The upper jaw of a pair of hand snips also anchors the bolt on which both blades turn. We need 50,000 a year.

Datum: bolt axis; z = 0 is the shear plane, z positive into this blade; x toward the hand; tool open.
- The bolt enters with an 8.45 mm plain shank to z = 2.5, then M8 × 1 thread from z = 3.5 to its end at z = 14.7. A 4 mm locknut, 13 mm across flats, jams on this blade.
- A 5.4 mm handle pin passes at (48.4, 18.9), between handle walls 9 mm apart centred on z = 1.05.
- The handle's front edge stops opening at (41.8, 27.2), square to a line 19.5° above x. After the blades have closed 20.5° on each other (10.3° each), a wall edge of the other handle stops along y = 10.2, z 3.45 to 5.45.
- Spring wire needs y < 13, z < 3.4 free for x 22 to 60.
- The opposing edge runs from (-14, -2.5) to (-55, -6.4).
- Tips open at least 15 mm.
- Bolt load 5.2 kN, pin load 1.5 kN.
- Edge at least 57 HRC.

Since this blade holds the bolt, its boss carries a raised seat, milled at z = 9. That gives 5.5 mm of M8 × 1 thread and still leaves the bolt long enough for the whole locknut. Ahead of the thread, an 8.5 mm reamed bore takes the plain shank, which keeps the thread out of the shear plane.

I forge it in 42CrMo4, because the tang has to step 2.45 mm sideways to centre on its handle. Milled lands bring the tang to 8.8 mm between the 9 mm walls. Two milled faces form the stops, and a rebate clears the spring wire.

The jaw slopes away from the opposing edge, so the tips stand about 18 mm apart when open. Its edge is a convex 75° wedge with 0.8 mm serrations. The face behind it is relieved, and beyond 28 mm it is ground with a slight set toward the other jaw.

The induction-hardened edge reaches 56 HRC, a point under the request. The steel must therefore change to 50CrMo4, whose extra carbon gives at least 58 HRC with the same hardening.

The model, in FreeCAD:

```python
"""Far blade."""

import FreeCAD as App
import Part
from FreeCAD import Vector
from math import atan2, copysign, cos, degrees, radians, remainder, sin, sqrt, tan, tau


def placed(placement, x, y):
    return placement.multVec(Vector(x, y, 0))


SWING, TANG_ARM, EAR_HOLE = 39, 52, (28.5, 10)
EAR_OPEN = placed(App.Placement(Vector(), App.Rotation(Vector(0, 0, 1), SWING / 2)), *EAR_HOLE)
TANG_HOLE = Vector(sqrt(TANG_ARM**2 - EAR_OPEN.y**2), EAR_OPEN.y, 0)
OPEN = App.Placement(TANG_HOLE - EAR_OPEN, App.Rotation(Vector(0, 0, 1), SWING / 2))
SHEET = 2
WIDTH = 13
BACK_START = 25
STAGGER = (SHEET + 0.1) / 2
INNER = WIDTH / 2 - STAGGER
BOSS, TANG, PARTING, DRAFT, CORNER, BOLT_HOLE, TANG_BORE = 7, 7, 1.5, 5, 1, 8.5, 5.5
SET = [(28, 0), (43, 0.02), (60, 0.07)]  # (from the bolt, bow toward the other jaw): presses the edges together where they cross
FAR_SEAT = (14, BOSS + 2)
STOCK, RUN_OUT, RELIEF, FACET_FOOT = 0.8, 16, 0.7, 2.5
STEP = [placed(OPEN, BACK_START + STOCK, y) for y in (16.5, 23)]
LOBE = [(47, 8.8, 7), (55.5, 15, 6), (56.5, 26.5, 6), (STEP[0].x, STEP[0].y, 1.5)]
LAND, LAND_WIDTH = [(31.5, 15, 1.5), (43, 9.2, 4), (50, 9.2, 3), (54, 17, 6), (53.5, 24, 4), (43, 23, 4)], WIDTH - 2 * SHEET - 0.2
REBATE_CUTTER, REBATE_FLOOR = 10, INNER - SHEET
REBATE = [Vector(x, 13.2 - REBATE_CUTTER / 2, 0) for x in (60, 27)]
CUTTER, FLAT = 4, TANG_HOLE.y - 8.75
STOP_CUTS = [[placed(OPEN, BACK_START - 0.1 + CUTTER / 2, y) for y in (27, 19)], [Vector(x, FLAT - CUTTER / 2, 0) for x in (37, 53)]]
ARCH = [(11.5, -8.5, 9), (12.5, 12, 9), (27, 13.5, 30), *LOBE, (STEP[1].x, STEP[1].y, 2.5), (14, 26, 50), (-5, 12, 30)]
FAR_JAW = [(-12.5, -1.5, 6), (-32, -9.5, 60), (-50, -23.5, 1.3), (-48, -26, 1.3), (-24, -18.5, 150), (3, -12.5, 12)]
FAR_RELIEF = [(-2, -9.5, 3), (-16, -6.5, 18), (-33.5, -14, 70), (-60, -35.5, 2), (0, -35.5, 3)]
FAR_FACET = [(-12.5, -2, 4), (-9, 10, 1), (-60, -15, 1), (-51, -26, 1), (-31.5, -10, 60)]
PANEL, PANEL_DEPTH, PANEL_AT = 8, 0.4, (28.5, 21.5)
CRANK = 28, [(-65, -STOCK, 0), (RUN_OUT - 3, -STOCK, 3), (RUN_OUT, 0.2, 3), (25, STAGGER - TANG / 2, 6), (65, STAGGER - TANG / 2, 0),
             (65, STAGGER + TANG / 2, 0), (25.5, STAGGER + TANG / 2, 6), (16.5, BOSS, 6), (5, BOSS, 0), (5, 12, 0), (-65, 12, 0)]
FAR_TAPER = 200, [(-20, BOSS, 0), (33, BOSS, 60), (62, 2, 0), (62, 14, 0), (-20, 14, 0)]
FAR_EDGE = Vector(-14, -3, 0), Vector(-51.5, -26, 0), 75
SLOPE, LEAN, TOOTH_PITCH, TOOTH_FLANK = 55, 20, 0.8, 25
BOLT = 8
BOLT_PITCH = 1
PILOT = 2.5


def rounds(corners):
    """Centre, radius (negative in a right turn), heading and turn of the arc at each corner."""
    arcs = []
    for i, (x, y, radius) in enumerate(corners):
        before, after = corners[i - 1], corners[(i + 1) % len(corners)]
        heading = atan2(y - before[1], x - before[0])
        turn = remainder(atan2(after[1] - y, after[0] - x) - heading, tau)
        radius = copysign(radius, turn)
        setback = radius * tan(turn / 2)
        centre = (x - setback * cos(heading) - radius * sin(heading), y - setback * sin(heading) + radius * cos(heading))
        arcs.append((centre, radius, heading, turn))
    return arcs


def arc_point(arc, part, inset=0):
    (x, y), radius, heading, turn = arc
    angle = heading + part * turn
    return x + (radius - inset) * sin(angle), y - (radius - inset) * cos(angle)


def polygon(points):
    """Closed wire of straight edges."""
    return Part.Wire([Part.LineSegment(a, b).toShape() for a, b in zip(points, points[1:] + points[:1])])


def outline(corners, z=0, inset=0):
    """Closed counter-clockwise outline with rounded corners, drawn level at z."""
    arcs = rounds(corners)
    edges = []
    for arc, following in zip(arcs, arcs[1:] + arcs[:1]):
        start, middle, end = [Vector(*arc_point(arc, part, inset), z) for part in (0, 0.5, 1)]
        if arc[1]:
            edges.append(Part.Arc(start, middle, end).toShape())
        edges.append(Part.LineSegment(end, Vector(*arc_point(following, 0, inset), z)).toShape())
    return Part.Wire(edges)


def side_view(face, angle, reach):
    """Level face stood upright along the angle and extruded by the reach to both sides."""
    solid = face.translated(Vector(0, 0, -reach)).extrude(Vector(0, 0, 2 * reach))
    return solid.rotated(Vector(), Vector(1, 0, 0), 90).rotated(Vector(), Vector(0, 0, 1), angle)


def side_profile(angle, corners, reach):
    return side_view(Part.Face(outline(corners)), angle, reach)


def drafted(corners, z, height, angle):
    """Block whose walls lean in by the angle, cones at the corners and planes between them."""
    (low, low_inset), (high, high_inset) = sorted([(z, 0), (z + height, height * tan(radians(angle)))])
    faces = [Part.Face(outline(corners, h, inset)) for h, inset in ((low, low_inset), (high, high_inset))]
    arcs = rounds(corners)
    for arc, following in zip(arcs, arcs[1:] + arcs[:1]):
        centre, radius, heading, turn = arc
        start = degrees(min(heading, heading + turn)) - copysign(90, radius)
        cone = Part.makeCone(
            abs(radius - low_inset), abs(radius - high_inset), high - low, Vector(), Vector(0, 0, 1), degrees(abs(turn))
        )
        cone.Placement = App.Placement(Vector(*centre, low), App.Rotation(Vector(0, 0, 1), start))
        faces += [face for face in cone.Faces if isinstance(face.Surface, Part.Cone)]
        wall = [
            Vector(*arc_point(arc, 1, low_inset), low),
            Vector(*arc_point(following, 0, low_inset), low),
            Vector(*arc_point(following, 0, high_inset), high),
            Vector(*arc_point(arc, 1, high_inset), high),
        ]
        faces.append(Part.Face(polygon(wall)))
    skin = Part.Compound(faces)
    skin.sewShape()
    return Part.Solid(skin.Shells[0])


def forging(jaw, taper, relief, facet, seat):
    half = drafted(ARCH + jaw, PARTING, 9, DRAFT)
    blade = half.fuse(half.mirror(Vector(0, 0, PARTING), Vector(0, 0, 1)))
    blade = blade.common(side_profile(*CRANK, 70)).cut(side_profile(*taper, 40)).removeSplitter()
    flanks, others = [], []
    for face in blade.Faces:
        u0, u1, v0, v1 = face.ParameterRange
        normal = face.normalAt((u0 + u1) / 2, (v0 + v1) / 2)
        (flanks if abs(normal.z) < 0.2 else others).append(face)
    rims = [edge for face in others for edge in face.Edges]
    corners = [edge for face in flanks for edge in face.Edges if any(edge.isSame(rim) for rim in rims)]
    blade = blade.makeFillet(CORNER, corners)
    blade = blade.cut(drafted(relief, -STOCK, STOCK + RELIEF, 45)).cut(drafted(facet, FACET_FOOT, 7, -40))
    for side in (1, -1):
        blade = blade.fuse(drafted(LAND, PARTING, STAGGER + side * (LAND_WIDTH / 2 + STOCK) - PARTING, side * DRAFT))
    blade = blade.fuse(Part.makeCone(seat[0] / 2 + 0.5, seat[0] / 2, 4, Vector(0, 0, seat[1] + STOCK - 4)))
    return blade.removeSplitter()


def far_forging():
    panel = Part.makeCone(PANEL / 2, PANEL / 2 - PANEL_DEPTH / 2, PANEL_DEPTH, Vector(*PANEL_AT, STAGGER - TANG / 2))
    return forging(FAR_JAW, FAR_TAPER, FAR_RELIEF, FAR_FACET, FAR_SEAT).cut(panel)


def edge_plane(throat, tip, radius):
    along = tip - throat
    return App.Placement((throat + tip) * 0.5, App.Rotation(degrees(atan2(along.y, along.x)), 0, LEAN))


def serration(throat, tip, radius, back=0):
    """Crests and roots of the teeth in the edge's plane, so far behind the edge."""
    chord, half = (tip - throat).Length, TOOTH_PITCH / 2
    centre, count, depth = sqrt(radius**2 - chord**2 / 4), round(chord / TOOTH_PITCH), half * tan(radians(TOOTH_FLANK))
    teeth = []
    for k in range(2 * count + 1):
        reach, angle = radius - back - k % 2 * depth, (k - count) * half / radius
        teeth.append(Vector(reach * sin(angle), centre - reach * cos(angle), 0))
    return teeth


def jaw_angle(throat, tip, radius):
    return degrees(atan2(tip.y, tip.x))


def slot(start, end, width, z):
    along = (end - start).normalize() * (width / 2)
    across = Vector(-along.y, along.x, 0)
    edges = [
        Part.LineSegment(start - across, end - across),
        Part.Arc(end - across, end + along, end + across),
        Part.LineSegment(end + across, start + across),
        Part.Arc(start + across, start - along, start - across),
    ]
    return Part.Face(Part.Wire([edge.toShape() for edge in edges])).translated(Vector(0, 0, z))


edge = FAR_EDGE
seat = FAR_SEAT
reamed = PILOT + BOLT_PITCH

blade = far_forging()

profile = [(-30, 0), (-30, -2), (SET[-1][0], -2), *((along, -bow) for along, bow in reversed(SET))]
ground = side_view(Part.Face(polygon([Vector(x, y, 0) for x, y in profile])), jaw_angle(*edge), 40)
ground = ground.common(side_view(Part.makePlane(200, 10, Vector(RUN_OUT - 200, -5, 0)), CRANK[0], 100))
blade = blade.cut(ground)

for side in (1, -1):
    blade = blade.cut(Part.Face(outline(LAND, STAGGER + side * LAND_WIDTH / 2)).extrude(Vector(0, 0, side * 2 * STOCK)))
blade = blade.cut(Part.makeCylinder(seat[0] / 2 + 1, 2 * STOCK, Vector(0, 0, seat[1])))

sections = []
for back in (-0.5, 4):
    teeth = serration(*edge, back)
    way = (teeth[0] - teeth[1]).normalize()
    run_out = teeth[0] + way * (0.5 + back * sin(radians(TOOTH_FLANK)))
    points = [run_out + Vector(-way.y, way.x, 0) * 8, run_out, *teeth[1:], teeth[-1] - Vector(0, 8, 0)]
    section = polygon(points)
    section.Placement = edge_plane(*edge) * App.Placement(Vector(0, 0, back * tan(radians(SLOPE))), App.Rotation())
    sections.append(section)
blade = blade.cut(Part.makeLoft(sections, True, True))

blade = blade.cut(Part.makeCylinder(BOLT / 2, 30)).cut(Part.makeCylinder(BOLT_HOLE / 2, 30, Vector(0, 0, reamed - 30)))
blade = blade.cut(Part.makeCylinder(TANG_BORE / 2, 60, Vector(TANG_HOLE.x, TANG_HOLE.y, -30)))
for start, end in STOP_CUTS:
    blade = blade.cut(slot(start, end, CUTTER, -TANG).extrude(Vector(0, 0, 2 * TANG)))
blade = blade.cut(slot(*REBATE, REBATE_CUTTER, REBATE_FLOOR).extrude(Vector(0, 0, -LAND_WIDTH)))

result = blade.removeSplitter()
Part.show(result)
```
